Four posts hold the roof of a quadcopter 25 mm above its deck. Please design the post; we need 2,000 a year.

Measured from the deck, an M3 screw comes up into the lower end by 5.5 or 6 mm, depending on the place, and a countersunk M3 screw comes down 5.5 mm from the upper end. Printed fittings slide over the post: their bores are 5.9 mm, and one has three small ribs on a 5.2 mm circle that should bite and hold.

The battery presses the roof down with 20 N in a hard landing, shared between posts. A tug on the power lead can pull on two of them with 25 N each. Assemblers hold the post by hand while starting the screws. Weight counts, as on anything that flies.

A plain round post does this. I turn it from 6061-T6 bar. The tug is small: 25 N over the 16.7 mm² left outside the thread is 1.5 MPa. The screws squeeze the post far harder: tightened to 0.6 N m, an M3 clamps with about 1,000 N, and over the 11.8 mm² of the chamfered end that is 85 MPa, about a third of what T6 bar yields at. Steel would be nearly three times the weight for nothing.

The diameter is 5.5 mm. It slides through the 5.9 mm bores and gives the ribs 0.15 mm to bite on each side, and it leaves 1.25 mm of wall round the M3 thread.

The 2.5 mm tapping hole runs right through, which saves weight and lets the tap's chips out. Each end is threaded 8 mm deep, so even the 6 mm screw can't bottom before it clamps. Ends have a 0.3 mm chamfer to lead the fittings on. The middle is knurled for fingers and ribs to grip. Rolling the knurl raises the metal, so the middle is turned a little smaller first, and 5.5 mm is the finished size over the knurl.

The part in FreeCAD (millimetres):

```python
"""Standoff. The knurl between its ends isn't drawn; STANDOFF_D is the diameter over it."""

import FreeCAD as App
import Part
from FreeCAD import Vector

STANDOFF_D, STANDOFF_H, STANDOFF_THREAD = 5.5, 25, 8
LEAD_IN = 0.3

post = Part.makeCylinder(STANDOFF_D / 2, STANDOFF_H)
post = post.makeChamfer(LEAD_IN, [e for e in post.Edges if isinstance(e.Curve, Part.Circle)])
post = post.cut(Part.makeCylinder(1.25, STANDOFF_H))  # tap drill, right through
for z in (0, STANDOFF_H - STANDOFF_THREAD):
    post = post.cut(Part.makeCylinder(1.5, STANDOFF_THREAD, Vector(0, 0, z)))

result = post
Part.show(result)
```
